Between a robot's shoulder and elbow runs a hollow link, with supply wires inside and a cable strapped on outside. Please design its middle piece.

Datum: the shoulder-side end piece's shoulder, z along the link. The elbow-side shoulder faces it at z = 397.7 mm. Both shoulders are 108 mm across, and the skin should run on flush. From each, a sleeve of 102.9 mm diameter reaches 25 mm inward, to be bonded with epoxy. Each sleeve holds four 5 mm dowels, 19.5 mm from its shoulder, at 0°, 80°, 180° and 280°. They go in from outside after the ends are on, and the two ends must line up in angle.

Bending reaches 300 N m. A load of 12.5 kg hangs 1020 mm beyond the link's middle, and this piece's bending should lower it by less than 1 mm. Indoors; 5,000 a year.

Stiffness rules here. A 108 x 3 mm tube has a second moment of 1.36 million mm⁴. The load's 125 N m bends it by 0.0005 rad over its length, which lowers the load by 0.5 mm. At the thinned ends 300 N m gives only 14 MPa, and perhaps three times that beside a hole.

The section is constant, so it is extruded in 6063-T6 and sawn. An extruded bore isn't round enough for a thin glue line. I therefore bore both ends to 103 mm, 26 mm deep, which leaves 0.05 mm for epoxy all round and 1 mm beyond the sleeve.

Four tight dowel holes would fight each other. Only the one at 0° clocks the end: it is a slot, 5.04 mm wide and 6 mm along the tube. The other three are 5.6 mm clearance holes, which the epoxy fills round their dowels.

CAD program (build123d, mm):

```python
"""Upper tube."""

import math
from build123d import *

UPPER_ARM = 612.7
GAP = 1  # at each seam, between the socket's rim and the next piece
REGISTER = 0.02
WEB = 5
LEDGE_W = 1.5
SHIELD_WALL = 1.5
GEAR_AT = 1
STAR_T = 1.5
STAR_CLEAR = 1
BACKING_T = 1.5
FACING_T = 0.5
SHIM_T = 0.3  # under the snap ring; picked from 0.1 to 0.5 at the brake's slip test
PRELOAD_H = 1.5
PIN_L = 10
PIN_HEAD_H = 4
PIN_TRAVEL = 3
BRAKE_SPRING = dict(wire=0.35, outer=5.4, active_coils=7, free_length=13, fitted_length=5.5)  # 0.75 N engaged, 1.25 N released
DECK = 4
PILOT_H = 5
ENCODER_D = 38
HEAD_R = 24.5
HEAD_POSTS = (7, 13)
BOARD_T = 1.6
POST_L = 10
SINK_TOP = 16
LINK_PLUG, HEAVY_LINK_PLUG, MOTOR_PLUG, HEAVY_MOTOR_PLUG = (5.4, 8.8, 9), (7, 13, 10), (6, 11.5, 9), (7, 17, 10)
HEAVY_WIRE = 3.4
LIGHT_WIRE = 2


def polar(r, degrees, z=0):
    return r * math.cos(math.radians(degrees)), r * math.sin(math.radians(degrees)), z


class Size:
    """One size of joint module. Heights run from the housing's front face toward the cap; the port points along +X."""

    def __init__(self, **sizes):
        self.__dict__.update(sizes)
        self.r = self.d / 2
        self.top = self.front + self.back
        self.seam = self.front + self.r + 2.5  # the slanted rim, on the port's side
        self.screw_down = (self.ring - GAP) / 2
        self.nose_at = GEAR_AT - self.bearing[2] - PRELOAD_H
        self.nose_end = self.nose_at - self.nose_seal[2] + 0.5
        self.hub_end = self.nose_at - self.nose_seal[2] - self.tube_seat - 1
        self.spline_top = GEAR_AT + self.spline_h
        self.brim = self.spline_top + self.race_h
        self.shoulder = self.brim + self.brim_h
        self.spline_seal, self.brim_seal = self.flex_d + 3, self.spline_d + 6
        self.web_top = self.shoulder + WEB
        self.stack_at = self.web_top + 1 + self.turns
        self.stack_top = self.stack_at + self.stack
        self.stator_top = self.stack_top + self.turns
        self.star_at = self.stator_top + 1
        self.pin_at = self.star_at - STAR_CLEAR - PIN_HEAD_H
        self.spring_at = self.pin_at - PIN_L - BRAKE_SPRING["fitted_length"]
        self.disc_d, self.disc_t, self.disc_free, self.disc_h = self.disc
        self.groove_d, self.clip_t, clip_edge = self.clip
        self.clutch_at = self.star_at - FACING_T - BACKING_T
        self.disc_at = self.star_at + STAR_T + FACING_T + BACKING_T
        self.clip_at = self.disc_at + self.disc_h + SHIM_T
        self.key_at = GEAR_AT + 1 + self.key_l / 2
        self.plate_at = self.pin_at + PIN_HEAD_H + PIN_TRAVEL + PILOT_H
        self.bearing_at = self.clip_at + self.clip_t + clip_edge
        self.hub_top = self.bearing_at + self.bearing[2] + 1
        self.head_at = [self.hub_top + h for h in HEAD_POSTS]
        self.board_at = self.plate_at + DECK + self.board_post
        self.post_top = self.board_at + BOARD_T + POST_L
        self.gear_bore = self.gear_d + REGISTER
        self.pilot_d = self.stator_d + 7
        self.pin_r = self.stator_d / 2 + 5
        self.passage = self.spigot / 2 - LEDGE_W
        self.plate_r = self.r - 4.5
        self.board_r = self.r - 5
        self.board_flat = self.stator_d / 2 + 3
        self.heavy = self.amps > 10
        self.lead_pitch = self.phase_wire + 1.5
        self.window_w = round(4 * self.lead_pitch + 1)
        self.link_plug, self.motor_plug = (HEAVY_LINK_PLUG, HEAVY_MOTOR_PLUG) if self.heavy else (LINK_PLUG, MOTOR_PLUG)
        self.centre_plug = HEAVY_LINK_PLUG if self.centre_wire == HEAVY_WIRE else LINK_PLUG
        self.lead_at = self.stator_top - self.turns / 2 - 0.5
        self.slot_at = self.lead_at - self.phase_wire / 2 - 0.3
        self.shield = self.pilot_d / 2 + SHIELD_WALL
        self.bridge_end = self.board_flat - 10.3 - self.motor_plug[0] / 2  # the rows of transistors end here
        self.sink_top = min(SINK_TOP, math.floor(self.bridge_end - ENCODER_D / 2 - 0.5))  # the encoder rings go in past it
        self.plugs = {"centre": (-16, -5), "centre control": (-16, 7), "port": (self.board_flat - 10, -9), "port control": (self.board_flat - 4, -2),
                      "motor": (self.board_flat - 10, 9), "thermistor": (self.board_flat - 4, 13), "motor encoder": (-12, HEAD_R), "output encoder": (-12, -HEAD_R),
                      "brake": (polar(self.pin_r, self.pin_angle)[0] + 2, polar(self.pin_r, self.pin_angle)[1] + 16)}


LARGE = Size(name="Large", d=148, front=81, back=88, port=94, ring=14, slant=14, cap_round=12, post_r=65, posts=(30, 90, 150, 210, 270, 330),
             spigot=136, spigot_wall=8, screw=5, seam_screws=12, seam_screw_l=12, flange_t=6, flange_screws=16, flange_screw_l=30,
             gear=32, gear_d=142, gear_pcd=132, gear_screw_l=35, spline_d=110, spline_pcd=100, flex_d=82, spline_h=14, race_h=24, brim_h=4,
             stator_d=110, stack=36, turns=10, rotor_d=62, rotor_seat=36, seat=28, seal=(30, 37), bearing=(25, 37, 7), bearing_name="6805", tube=18, pin_angle=180, pin_boss=(14, 8, 5),
             board_post=30, ribs=(), arms=(3, 14.5, 4.5), amps=28, phase_wire=3.4, centre_wire=HEAVY_WIRE, gear_g=(430, 240, 450, 930, 850), stator_g=1450, rotor_g=480,
             star_seat=28, shim_d=40, disc=(42, 0.8, 1.7, 1.2), clip=(26.6, 1.5, 2.1), key_l=12, nose_seal=(22, 28, 4), tube_seat=7,
             gear_rating="high torque, 281 N m, 433 peak, 841 momentary", motor="3.8 N m, 4.6 peak, 0.165 N m/A", rated=281, peak=330, speed=120)
MEDIUM = Size(name="Medium", d=116, front=63, back=71, port=73, ring=12, slant=15, cap_round=11, post_r=49, posts=(45, 135, 225, 315),
              spigot=105, spigot_wall=7, screw=4, seam_screws=10, seam_screw_l=10, flange_t=5, flange_screws=16, flange_screw_l=20,
              gear=25, gear_d=110, gear_pcd=102, gear_screw_l=30, spline_d=85, spline_pcd=77, flex_d=64, spline_h=10, race_h=21, brim_h=3,
              stator_d=85, stack=22, turns=6, rotor_d=50, rotor_seat=30, seat=24, seal=(26, 34), bearing=(20, 32, 7), bearing_name="6804", tube=14, pin_angle=180, pin_boss=(24, 5, 0),
              board_post=24, ribs=(105, 255), arms=(2, 22, 3), amps=22, phase_wire=2.7, centre_wire=LIGHT_WIRE, gear_g=(170, 100, 150, 460, 430), stator_g=650, rotor_g=205,
              star_seat=25, shim_d=35, disc=(40, 0.7, 1.4, 1), clip=(23.9, 1.2, 1.7), key_l=8, nose_seal=(18, 24, 3), tube_seat=7,
              gear_rating="high torque, 140 N m, 204 peak, 369 momentary", motor="1.9 N m, 2.4 peak, 0.11 N m/A", rated=140, peak=150, speed=180)
UPPER_TUBE = (108, 3)
SLEEVE = 25
TUBE_SKIM = 0.5
NECK = 3
TUBE_PIN, TUBE_PIN_AT, TUBE_PINS = (5, 10), 19.5, (0, 80, 180, 280)  # uneven, so that an end fits one way only; the straps cover them
TUBE_SLOT, TUBE_HOLE = (6, 5.04), 5.6  # in the tube the first dowel has a slot, which clocks the end; the others stand free in their holes, which the epoxy fills
SHOULDER_END, UPPER_ELBOW_END = (LARGE, UPPER_TUBE, 7, 26), (MEDIUM, UPPER_TUBE, 5, 14)


def half_section(points):
    """The outline to revolve: (radius, height), or (radius, height, corner radius)."""
    with BuildSketch(Plane.XZ) as sketch:
        Polygon(*[p[:2] for p in points], align=None)
        for p in points:
            if len(p) > 2:
                fillet(sketch.vertices().sort_by_distance((p[0], p[1], 0))[0], p[2])
    return sketch.sketch


def spoke(r, angle, z=0):
    """At a radius, with X pointing outward."""
    return Rot(0, 0, angle) * Pos(r, 0, z)


def radial(r, angle, z):
    """At a radius, with Z pointing outward."""
    return spoke(r, angle, z) * Rot(0, 90, 0)


def tube_pins(tube, z):
    """Dowels through tube and sleeve clock a bonded end, and back up the glue"""
    return [radial(tube[0] / 2, a, z) for a in TUBE_PINS]


def end_reach(end):
    """From the joint's axis to where the tube starts."""
    return end[0].port + GAP + end[3] + NECK


UPPER_TUBE_L = UPPER_ARM - end_reach(SHOULDER_END) - end_reach(UPPER_ELBOW_END)


def tube_profile(tube, length):
    r, bore, deep = tube[0] / 2, tube[0] / 2 - tube[1], SLEEVE + 1
    seat = bore + TUBE_SKIM
    return [(seat, 0), (r, 0), (r, length), (seat, length), (seat, length - deep), (bore, length - deep), (bore, deep), (seat, deep)]


def tube_holes(tube, length):
    """The slots, then the plain holes, at both ends."""
    near, far = tube_pins(tube, TUBE_PIN_AT), tube_pins(tube, length - TUBE_PIN_AT)
    return [near[0], far[0]], near[1:] + far[1:]


tube = UPPER_TUBE
length = UPPER_TUBE_L

slots, holes = tube_holes(tube, length)
with BuildPart() as piece:
    revolve(half_section(tube_profile(tube, length)), Axis.Z)
    with BuildSketch(*slots):
        SlotOverall(*TUBE_SLOT)
    extrude(amount=TUBE_PIN[1], both=True, mode=Mode.SUBTRACT)
    with Locations(*holes):
        Hole(TUBE_HOLE / 2, TUBE_PIN[1])

result = piece.part
```
